Each shoulder of a toy robot gets a rounded guard in two mirrored halves. This job is the right half: two a robot, 20,000 a year.

Datum: the axis of an upright friction pin in the top edge of the shoulder bracket, z = 0 at that edge, x away from the other half, y outward from the body.

- The pin stands up 9.8 mm.
- A spacer tube joins the halves. It meets this one at x = -5 and sends a pin 9.8 mm into it, at y = 30, z = 15.
- Bolt heads on the bracket reach x = 22.5 and should be covered from above.
- The arm turns underneath and sweeps up to z = -7.6.

Pins are 5.5 mm in 5.6 mm holes, with a 6.8 x 0.9 mm recess at the mouth. They hold by grip ribs, 5.82 mm across, on their sprung legs. The load is only bumps as the robot drives. Leave the outer end open, and allow for other blocks at the inner end.

Bumps alone don't need a solid piece, so this is a 1.5 mm ABS skin with one solid cell at the inner end for the upright pin. It reaches 24.95 mm sideways, past the bolt heads, and its lower rim stays just above z = 0, more than 7 mm clear of the arm.

The tube's pin comes in far from that solid cell. A boss hung from the skin holds its blind hole, which keeps the outside unbroken there.

The guard is 44 mm long. Its outer end is open and slants back toward the side. The hollow is open below, so its core draws straight down. Of the four grid holes in the inner end, two are a whole cell deep and take further blocks on 9.8 mm pins. The two that meet other holes are half a cell deep, too short for such a pin. It is injection moulded with two slides.

The part in FreeCAD (millimetres):

```python
"""Guard right. The upright pin's axis is x = y = 0; the bracket's top edge lies at z = -5.05."""

import FreeCAD as App
import Part
from FreeCAD import Vector
import math

P = 10  # pitch
HALF = 4.95  # half a beam's thickness: neighbours stay 0.1 apart
HOLE = 5.6
RECESS, RECESS_DEEP = 6.8, 0.9  # at each mouth, for a pin's collar or barb
REACH = 2 * HALF - RECESS_DEEP  # from a mouth to the face that a barb catches on
SOCKET = 8.4  # outside of a tube round one hole
DRAFT = 0.6
SLOPE = math.tan(math.radians(DRAFT))
PIN_HALF = 9.8
SKIN_R, SKIN = 30, 1.5
SKIN_CENTRE = P + HALF - SKIN_R
PANEL_HOLES = (0, 0), (0, P), (P, 0), (2 * P, 0)
PANEL_FOOT = 2.4 - HALF  # where the round of its lower edges ends
GUARD_LONG = 44
X, Y, Z = Vector(1, 0, 0), Vector(0, 1, 0), Vector(0, 0, 1)


def toward(solid, at, way):
    """The solid at a place whose z points that way."""
    return solid.transformed(App.Placement(Vector(*at), App.Rotation(Z, way)).toMatrix())


def span(x0, x1, y0, y1):
    return [(x0, y0), (x1, y0), (x1, y1), (x0, y1)]


def prism(outline, start, end):
    """A convex, anticlockwise outline, drawn out from one height to another; it narrows on its way."""
    inset = SLOPE * abs(end - start)
    wide = [Vector(x, y, start) for x, y in outline]
    narrow = []
    for i, corner in enumerate(wide):
        u = (corner - wide[i - 1]).normalize()
        v = (wide[(i + 1) % len(wide)] - corner).normalize()
        narrow.append(corner + (v - u) * (inset / u.cross(v).z) + Z * (end - start))
    return Part.makeLoft([Part.makePolygon(w + w[:1]) for w in (wide, narrow)], True, True)


def turned(*points):
    """A solid of revolution about z through (radius, z) points."""
    corners = [Vector(r, 0, z) for r, z in points]
    return Part.Face(Part.makePolygon(corners + corners[:1])).revolve(Vector(0, 0, 0), Z, 360)


def bore(deep, far=0, slope=0):
    """A pin hole from its mouth at z = 0 inward along z; far: the length of a second recess behind it."""
    radius = lambda z: HOLE / 2 + slope * (min(deep, P) - z)
    end = [(RECESS / 2, deep), (RECESS / 2 + 0.03 * far, deep + far), (0, deep + far)] if far else [(0, deep)]
    return turned((0, 0), (RECESS / 2 + 0.03, 0), (RECESS / 2, RECESS_DEEP), (radius(RECESS_DEEP), RECESS_DEEP), (radius(deep), deep), *end)


def bores(mouths, way, deep=P):
    """Straight holes, which end in other holes."""
    return [toward(bore(deep), mouth, way) for mouth in mouths]


def sockets(mouths, way, deep=REACH, far=0):
    """Holes with draft."""
    return [toward(bore(deep, far, SLOPE), mouth, way) for mouth in mouths]


def blind(mouths, way, deep=PIN_HALF + 0.1):
    """Holes with draft that end in solid plastic, on a blunt point."""
    radius = lambda z: HOLE / 2 + SLOPE * (deep - z)
    hole = turned((0, 0), (RECESS / 2 + 0.03, 0), (RECESS / 2, RECESS_DEEP), (radius(RECESS_DEEP), RECESS_DEEP), (HOLE / 2, deep), (0, deep + 0.3))
    return [toward(hole, mouth, way) for mouth in mouths]


def hung_boss(y, z, end):
    """Round a hole along x, hung from the skin above it."""
    boss = prism(span(-3 * P, end, y - 4.4, y + 4.4), z + P, z - P)
    x, r = -2 * P, 4.5
    left, right = Vector(x, y - r, z), Vector(x, y + r, z)
    sides = Part.makePolygon([right, right + Z * 2 * P, left + Z * 2 * P, left])
    bottom = Part.Arc(left, Vector(x, y, z - r), right).toShape()
    tongue = Part.Face(Part.Wire(sides.Edges + [bottom])).extrude(X * 5 * P)
    return boss.common(tongue)


def scoop_boss(y, block):
    """Round a scoop hole, and square towards the end block and the side wall."""
    start, end = 2 * P, -P
    wires = []
    for z, inset in ((start, 0), (end, SLOPE * (start - end))):
        r = (SOCKET + 1) / 2 - inset
        left, top = Vector(2 * P - r, y, z), Vector(2 * P, y + r, z)
        middle = Vector(2 * P - r * math.sqrt(0.5), y + r * math.sqrt(0.5), z)
        sides = Part.makePolygon([
            top,
            Vector(3 * P - inset, y + r, z),
            Vector(3 * P - inset, block + inset, z),
            Vector(2 * P - r, block + inset, z),
            left,
        ])
        wires.append(Part.Wire(sides.Edges + [Part.Arc(left, middle, top).toShape()]))
    return Part.makeLoft(wires, True, True)


def panel_end_holes(y):
    """The four holes and the pocket in an end."""
    # The first two end in the foot hole and the side hole, since two core pins can't cross
    mouths = [(x, y, z) for x, z in PANEL_HOLES]
    pocket = prism([(6.2, 4.6), (17.6, 4.6), (17.6, 7.2), (12, 10.6), (6.2, 12.6)], -y, -y - 8)
    return [*bores(mouths[:2], Y, HALF), *sockets(mouths[2:], Y, P + 0.1), pocket.rotated(Vector(0, 0, 0), X, 90)]


def panel(long):
    # The cells that have an end block, a scoop hole, and a side hole
    block, scoop, sides = 0, P, (0, 3 * P)
    end = long - HALF

    skin_z = lambda x: SKIN_CENTRE + math.sqrt(SKIN_R ** 2 - x ** 2)
    left = Vector(-HALF, -HALF, skin_z(-HALF))
    right = Vector(2 * P + HALF, -HALF, skin_z(2 * P + HALF))
    straight = Part.makePolygon([left, Vector(-HALF, -HALF, -HALF), Vector(2 * P + HALF, -HALF, -HALF), right])
    skin = Part.Arc(right, Vector(0, -HALF, P + HALF), left).toShape()
    part = Part.Face(Part.Wire(straight.Edges + [skin])).extrude(Y * long)
    for (x, z), radius in (((25, 2), 4.9), ((25, -5), 2.4), ((-5, -5), 2.4), ((-5, 15), 1.2)):
        corner = Vector(x, long / 2 - HALF, z)
        edge = min(part.Edges, key=lambda e: e.CenterOfMass.distanceToPoint(corner))
        part = part.makeFillet(radius, [edge])

    # the room under the skin
    room = prism(span(-P, 2 * P + HALF - SKIN, HALF, end + P), -HALF - 0.1, 2 * P)
    room = room.common(Part.makeCylinder(SKIN_R - SKIN, end + 2 * P, Vector(0, -P, SKIN_CENTRE), Y))
    room = room.cut(scoop_boss(scoop, block))
    room = room.cut(hung_boss(3 * P, P, HALF + 1.7))
    part = part.cut(room)

    side_holes = blind([(-HALF, y, P) for y in sides], X)
    foot_holes = blind([(0, block, -HALF)], Z)
    part = part.cut([*side_holes, *foot_holes, *sockets([(2 * P, scoop, -HALF)], Z, REACH, P)])
    part = part.cut(panel_end_holes(-HALF))

    # a notch runs from each scoop down to the rim
    notch = span(2 * P + HALF - 0.6, 3 * P, scoop - 1.3, scoop + 1.3)
    part = part.cut([prism(notch, z, PANEL_FOOT) for z in (-HALF - 1, HALF)])

    slant = [Vector(x, y, -P) for x, y in ((0, end), (3 * P, end - 4), (3 * P, end + 1), (0, end + 1), (0, end))]
    part = part.cut(Part.Face(Part.makePolygon(slant)).extrude(Z * 3 * P))
    return part.removeSplitter()


result = panel(GUARD_LONG)
Part.show(result)
```
